- Four lie on a jack's saddle, one at each corner, and steady gearboxes of different widths. 8,000 a year.
- Datum: saddle centre; x along the jack, y across it, in mm, for one corner.
- Two M10 bolts at (47, 45) and (47, 70) clamp the plate. It must slide 15 mm either way in y. The saddle's edge is at y 85.
- A 16 mm post stands on top at (83, 115) and meets the casing.
- On one side of the jack, an M6 threaded hook passes through at (83, 141). On the other, a chain of 3.5 mm wire must catch at (60, 141).
- Allow 1 kN of upward chain pull at the hook.
- The plate is handled often and gets scratched and oily.
- No stamping dies.

One profile serves all four corners if it has both chain fixings and can be turned over. So each plate gets a 6.6 mm hole for the hook and an open claw, 6 mm wide, in its outer edge. A 3.5 mm link drops into the claw edgewise and the next link, lying across, can't follow.

A slot 11 mm wide, with end centres at y 30 and 85, gives the 15 mm of slide each way past both bolts.

With the plate fully out, the hook pulls up 86 mm beyond the outer bolt, which holds the plate down: 86 N m. The section there is 52 mm wide less the slot, and at 8 mm thick it sees about 197 MPa. S355 takes that. The outline is laser cut; the hook's hole, narrower than the plate is thick, is drilled. Zinc plating suits the sliding faces.

The model, in CadQuery:

```python
"""Retaining plate."""

from math import asin, atan2, cos, hypot, pi, sin
import cadquery as cq

PLATE = 8
RETAINER_M, RETAINER_X, RETAINER_YS, RETAINER_W, RETAINER_SLIDE = 10, 47, (45, 70), 28, 15
STUD_X = 83
HOOK_Y = 141
HOOK_D = 6
CLAW_X, CLAW_W = 60, 6  # a link goes in edgewise beyond the load


def outline(*eyes):
    """A closed wire anticlockwise round eyes (x, y, radius)."""
    sides = []
    for (ax, ay, ra), (bx, by, rb) in zip(eyes, eyes[1:] + eyes[:1]):
        dx, dy = bx - ax, by - ay
        out = atan2(dy, dx) + asin((ra - rb) / hypot(dx, dy)) - pi / 2
        sides.append((
            (ax + ra * cos(out), ay + ra * sin(out)),
            (bx + rb * cos(out), by + rb * sin(out)),
        ))
    rim = cq.Workplane("XY").moveTo(*sides[0][0])
    for (_, end), (following, _) in zip(sides, sides[1:] + sides[:1]):
        rim = rim.lineTo(*end).tangentArcPoint(following, relative=False)
    return rim.close()


inner, outer = RETAINER_YS[0] - RETAINER_SLIDE, RETAINER_YS[1] + RETAINER_SLIDE
half, end = RETAINER_W / 2, 11
claw = (
    cq.Workplane("XY")
    .moveTo(CLAW_X, HOOK_Y + end)
    .slot2D(2 * end + CLAW_W, CLAW_W, 90)
    .extrude(PLATE)
)
plate = (
    outline(
        (RETAINER_X, inner, half),
        (STUD_X, 70, end),
        (STUD_X, HOOK_Y, end),
        (55, HOOK_Y, end),
        (RETAINER_X, outer, half),
    )
    .moveTo(RETAINER_X, (inner + outer) / 2)
    .slot2D(outer - inner + RETAINER_M + 1, RETAINER_M + 1, 90)
    .moveTo(STUD_X, HOOK_Y)
    .circle((HOOK_D + 0.6) / 2)
    .extrude(PLATE)
    .cut(claw)
)

result = plate
```
